An artificial right hand tests an orthosis glove; this is its palm, with a fixed thumb. A size 9 glove, 1.2 mm thick, is pulled over it. X runs to the elbow, Y to the thumb, Z out of the palm.

Knuckle pins, at Z −18, with spread and roll toward the thumb:
- index (−167, 35), 23°, 15°
- middle (−172, 8), 6°, 5°
- ring (−172, −17), −5°, −5°
- little (−159, −45.5), −15°, −7°

Each knuckle block ends flat 16 mm behind its pin. From there a 10 mm square spigot runs 13 mm on, with a screw hole 7 mm along it.

The forearm's spigot, 43.7 × 27.7 mm with 8 mm corners, enters 20 mm from X −9, centred on Y 4, Z −29. Its screw holes lie at X −19, Y −3 and 11. All screws are 2.9 mm tapping, from the palm side.

The tendons bend the wrist with 4 N m. Keep it light. Ten a year.

A hand shape with four differently angled seats would be slow to machine, so it is sintered in PA12. The palm is hollow behind the knuckles, with a 2.5 mm wall, to save mass. The wrist socket opens into this hollow and lets the powder out. The thumb is solid and part of the same print.

At the wrist, 4 N m over a socket 20 mm deep gives a couple of about 300 N. Spread over half the depth and the 28 mm between the rounded corners, that is 1.1 MPa.

Each knuckle gets a flat seat and a 10.3 mm square hole, 14 mm deep. The spigot therefore has play all round and bottoms on the flat face. The seats of the two outer knuckles run out through the sides of the hand, so no thin edge is left to catch the glove.

Screw heads sink into 6.5 mm counterbores, out of the glove's way. At the wrist 3 mm of nylon remains under them.

CAD program (build123d, mm):

```python
"""Palm form."""

import math
from functools import cache
from itertools import accumulate
from build123d import *

LOW = (Align.CENTER, Align.CENTER, Align.MIN)
HIGH = (Align.CENTER, Align.CENTER, Align.MAX)
FINGER_Z = -18
FINGERS = {  # knuckle X and Y, spread and roll toward the thumb, proximal phalanx, middle phalanx, slider, palm liner
    "index": (-167, 35, 23, 15, "long", "short", "A", "medium"),
    "middle": (-172, 8, 6, 5, "long", "long", "A", "long"),
    "ring": (-172, -17, -5, -5, "long", "long", "B", "medium"),
    "little": (-159, -45.5, -15, -7, "short", "short", "B", "short"),
}
FINGER_R, GLOVE_T = 11, 1.2
BONE_R = FINGER_R - GLOVE_T
KNUCKLE_L, SPIGOT_L, SPIGOT_W, PRINT_PLAY = 16, 14, 10, 0.3
FORM_CLEAR_D = 3.3
FORM_SCREW_SEAT, FORM_COUNTERBORE_D = 7, 6.5
PALM_Z = -6.7
FORM_Z = PALM_Z - GLOVE_T
CUFF_END = -9
HAND_ROWS = (
    (-174, -16, 16, -25, FORM_Z, 9, -17),
    (-170, -29, 33, -28, FORM_Z, 9, -18),
    (-164, -43, 45, -30, FORM_Z, 9, -18),
    (-157, -53, 50, -31, FORM_Z, 9, -18),
    (-148, -57, 51, -33, FORM_Z, 9, -18),
    (-136, -57, 53, -36, FORM_Z, 9, -18),
    (-122, -56, 58, -39, FORM_Z, 9, -18),
    (-109, -53, 56, -42, FORM_Z, 9, -19),
    (-88, -46, 45, -46, FORM_Z, 11, -22),
    (-70, -37, 38, -49, FORM_Z, 14, -26),
    (-58, -33, 35, -49, FORM_Z, 18, -27),
    (-46, -29, 33, -49, FORM_Z, 22, -28),
    (-26, -28, 35, -50, FORM_Z, 24, -29),
    (CUFF_END, -28, 36, -52, FORM_Z, 24, -29),
)
THUMB_AT, THUMB_SPREAD = (-85, 35, -25), 27
THUMB_ROWS = (  # along the thumb, across from, across to, half height
    (-10, -14, -3, 6), (0, -19, 11, 12), (17, -18, 19, 15), (35, -9, 24, 14), (55, 0, 25, 12), (72, 0, 26, 11),
    (90, 0, 24, 10), (100, 1, 21, 8.5), (106, 3, 17, 6), (109, 6, 14, 3.2), (110, 8.5, 11.5, 1.2),
)
BACK_FULLNESS = 2.4
FORM_WALL, PALM_ROOM_X = 2.5, -124
WRIST_SOCKET = (20, 44, 28)
WRIST_SOCKET_Y = 4
WRIST_SOCKET_Z = -29
WRIST_SOCKET_R = 8
WRIST_SCREW_PITCH = 14


def between(rows, keys, key):
    """The row at key, on curves that pass through the given rows and never overshoot them."""
    steps = [b - a for a, b in zip(keys, keys[1:])]
    rates = [[(v - u) / h for u, v in zip(a, b)] for a, b, h in zip(rows, rows[1:], steps)]
    slopes = [rates[0], *([2 * p * q / (p + q) if p * q > 0 else 0 for p, q in zip(a, b)] for a, b in zip(rates, rates[1:])), rates[-1]]
    k = max(0, min(sum(x <= key for x in keys) - 1, len(steps) - 1))
    h = steps[k]
    t = (key - keys[k]) / h
    return [(1 + 2 * t) * (1 - t) ** 2 * a + t * (1 - t) ** 2 * h * p + t * t * (3 - 2 * t) * b + t * t * (t - 1) * h * q
            for a, b, p, q in zip(rows[k], rows[k + 1], slopes[k], slopes[k + 1])]


def row_at(rows, x):
    return between(rows, [r[0] for r in rows], x)


def even(rows, count):
    keys = [0, *accumulate(math.hypot(b[0] - a[0], max(abs(v - u) for u, v in zip(a[1:4], b[1:4]))) for a, b in zip(rows, rows[1:]))]
    return [between(rows, keys, keys[-1] * i / (count - 1)) for i in range(count)]


def grown(row, by):
    x, y0, y1, z0, z1, shoulder, mid = row
    return x, y0 - by, y1 + by, z0 - by, z1 + by, shoulder + by, mid


def section(x, y0, y1, z0, z1, shoulder, mid):
    """Across hand or arm: a flat palm side between two round shoulders, and a full round back."""
    y, half = (y0 + y1) / 2, (y1 - y0) / 2
    quarter = [(shoulder * (1 - math.sin(t)), mid + (z1 - mid) * math.cos(t)) for t in (math.radians(a) for a in (0, 30, 60, 90))]
    reach = lambda t: (abs(math.cos(t)) ** BACK_FULLNESS + math.sin(t) ** BACK_FULLNESS) ** (-1 / BACK_FULLNESS)
    back = [(y + half * reach(t) * math.cos(t), mid + (z0 - mid) * reach(t) * math.sin(t)) for t in (math.radians(a) for a in range(18, 180, 18))]
    points = [Vector(x, *p) for p in [(y1 - u, z) for u, z in quarter] + back + [(y0 + u, z) for u, z in quarter[::-1]]]
    lean = Vector(0, shoulder * math.pi / 6, 0)
    rim = Edge.make_spline(points, [lean, lean], parameters=list(range(len(points))), scale=False)
    return Face(Wire([Edge.make_line(points[-1], points[0]), rim]))


def oval(x, y0, y1, half_height):
    turns = [math.radians(a) for a in range(0, 360, 30)]
    points = [Vector(x, (y0 + y1) / 2 - (y1 - y0) / 2 * math.cos(t), half_height * math.sin(t)) for t in turns]
    return Face(Wire([Edge.make_spline(points, periodic=True, parameters=list(range(len(points) + 1)))]))


def lofted(sections, ruled=False):
    with BuildPart() as body:
        loft(sections, ruled=ruled)
    return body.part


def finger_frame(finger):
    x, y, spread, roll = FINGERS[finger][:4]
    return Pos(x, y, FINGER_Z) * Rot(0, 0, 180 - spread) * Rot(roll, 0, 0)


def finger_point(finger, x, y=0, z=0):
    return (finger_frame(finger) * Pos(x, y, z)).position


THUMB = Pos(THUMB_AT) * Rot(0, 0, 180 - THUMB_SPREAD) * Rot(180, 0, 0)
KNUCKLE_SCREW_X = -KNUCKLE_L - SPIGOT_L / 2
WRIST_SCREWS = [(CUFF_END - WRIST_SOCKET[0] / 2, WRIST_SOCKET_Y + side * WRIST_SCREW_PITCH / 2) for side in (-1, 1)]
WRIST_SCREW_SEAT = WRIST_SOCKET_Z + WRIST_SOCKET[2] / 2 + 3


@cache
def hand_body(skin):
    """Palm and thumb: the hand form's outside, or with skin the glove's."""
    rows = [grown(r, skin) for r in HAND_ROWS]
    rows[0] = (rows[0][0] - skin, *rows[0][1:])
    less = GLOVE_T - skin
    thumb = THUMB_ROWS if skin else [(x - less * x / THUMB_ROWS[-1][0], y0 + less, y1 - less, h - less) for x, y0, y1, h in THUMB_ROWS[:-1]]
    palm_solid = lofted([section(*r) for r in even(rows, 30)])
    thumb_solid = THUMB * lofted([oval(*r) for r in even(thumb, 30)])
    with BuildPart() as hand:
        add(palm_solid)
        add(thumb_solid)
    return hand.part


@cache
def palm_body():
    """The hand form's outside, ending on the four faces that seat the knuckles."""
    reach = {"index": (-28, BONE_R + 0.5), "little": (-BONE_R - 0.5, 40)}
    edge = [finger_point(f, -KNUCKLE_L, y) for f in FINGERS for y in reach.get(f, (-BONE_R - 0.5, BONE_R + 0.5))]
    edge = [(p.X, p.Y) for p in edge]
    hand = hand_body(0)
    with BuildPart() as palm:
        add(hand)
        with BuildSketch(Plane.XY.offset(FINGER_Z)):
            Polygon(*edge, (-200, edge[-1][1]), (-200, edge[0][1]), align=None)
        extrude(amount=30, both=True, mode=Mode.SUBTRACT)
    return palm.part


body = palm_body()
depth, wide, high = WRIST_SOCKET
room_x = CUFF_END - depth - FORM_WALL
room = [grown(row_at(HAND_ROWS, PALM_ROOM_X + (room_x - PALM_ROOM_X) * k / 11), -FORM_WALL) for k in range(12)]
with BuildPart() as palm:
    add(body)
    loft([section(*r) for r in room], mode=Mode.SUBTRACT)
    with BuildSketch(Plane.YZ.offset(CUFF_END)):
        with Locations((WRIST_SOCKET_Y, WRIST_SOCKET_Z)):
            RectangleRounded(wide, high, WRIST_SOCKET_R)
    extrude(amount=-depth - FORM_WALL - 1, mode=Mode.SUBTRACT)
    with Locations(*[finger_frame(f) * Pos(-KNUCKLE_L, 0, 0) for f in FINGERS]):
        Box(2 * SPIGOT_L, SPIGOT_W + PRINT_PLAY, SPIGOT_W + PRINT_PLAY, mode=Mode.SUBTRACT)
    with Locations(*[finger_frame(f) * Pos(KNUCKLE_SCREW_X, 0, FORM_SCREW_SEAT) for f in FINGERS], *[Pos(x, y, WRIST_SCREW_SEAT) for x, y in WRIST_SCREWS]):
        Cylinder(FORM_COUNTERBORE_D / 2, 8, align=LOW, mode=Mode.SUBTRACT)
        Cylinder(FORM_CLEAR_D / 2, 5, align=HIGH, mode=Mode.SUBTRACT)

result = palm.part
```
